The flight controller of our washing drone needs a platform near the top of the body. Coordinates are the airframe's: x forward, y from the centreline.

Two cross bars carry the platform, 8 mm wide, at x = -67 and 77, with M3 threads at y = ±45. The controller and its ballast plate, 75 g together, ride on four soft mounts of 8 mm diameter at x = 5 and 67, y = ±25. Each mount has an M3 thread in its foot.

Four lead bundles for the rear arms, 7.3 mm thick and at 44.4 V, rise from the board below. They pass the platform's level at y = ±16 and ±32, between x = -45 and -60, turn to the rear, and must be held at x = -80, with their slack behind that point. The side plates are at y = ±73.5. Build rate is 100 a year, one in each.

The load is tiny, but live leads bend over this part and rub on it. That suggests a sheet that insulates and weighs little: 2 mm phenolic laminate, laser-cut.

It spans the 144 mm between the bars and runs from x = -88 to 83, 104 mm wide, which leaves 7 mm outside the bar screws. The soft mounts stand on the uncut front part and are screwed from below through 3.4 mm holes.

The leads need a way up. One window from x = -60 to -2 and y = ±42 takes all four bundles, so they can be laid in with their plugs on. Separate holes would each have to pass a plug. A rail 10 mm wide remains on each side of the window and joins front to rear.

The live leads bend over the window's rear edge, and their slack moves over the platform's own rear edge, at x = -88, whenever an arm folds. Left square, as the laser cuts them, both edges would be sharp and charred, and would wear through the leads' soft insulation. So the window and the platform's outline are rounded 0.5 mm all round on both faces after cutting, and rubbed clean of char before the leads go in.

Behind the rear bar, pairs of slots 9 mm apart at x = -80 hold a cable tie for each bundle.

The model, in CadQuery:

```python
"""Avionics deck."""

import cadquery as cq

BAR_HOLE_Y = 45
TOP_BARS = [(-67, 565), (77, 565)]
DECK_T = 2
EDGE_R = 0.5  # live leads rub on the window's and the outline's rear edges
FC_X = 36
FC_HOLES = [(x, y) for x in (-31, 31) for y in (-25, 25)]
REAR_TIE_X = -80
REAR_TIE_Y = (16, 32)
CLEAR = {3: 3.4, 4: 4.5, 5: 5.5, 6: 6.6}


def holes(d, centres):
    return cq.Workplane("XY").pushPoints(centres).circle(d / 2).extrude(DECK_T)


def panel(x, y, r):
    return (
        cq.Workplane("XY")
        .center(sum(x) / 2, sum(y) / 2)
        .rect(abs(x[1] - x[0]), abs(y[1] - y[0]))
        .extrude(DECK_T)
        .edges("|Z")
        .fillet(r)
    )


def deck_screws(bars):
    return [(x, s * BAR_HOLE_Y) for x, _ in bars for s in (-1, 1)]


def tie_slots(x, places, span=9):
    """Two slots for each cable tie, on both sides."""
    centres = [(x, s * y + e * span / 2) for y in places for s in (-1, 1) for e in (-1, 1)]
    return cq.Workplane("XY").pushPoints(centres).slot2D(6, 2.5).extrude(DECK_T)


deck = (
    panel((REAR_TIE_X - 8, TOP_BARS[1][0] + 6), (-52, 52), 6)
    .cut(panel((-60, -2), (-42, 42), 6))
    .cut(tie_slots(REAR_TIE_X, REAR_TIE_Y))
    .cut(holes(CLEAR[3], deck_screws(TOP_BARS) + [(FC_X + x, y) for x, y in FC_HOLES]))
    .edges("|Y")
    .fillet(EDGE_R)  # runs on round the corners; rub off the laser's char
)

result = deck
```
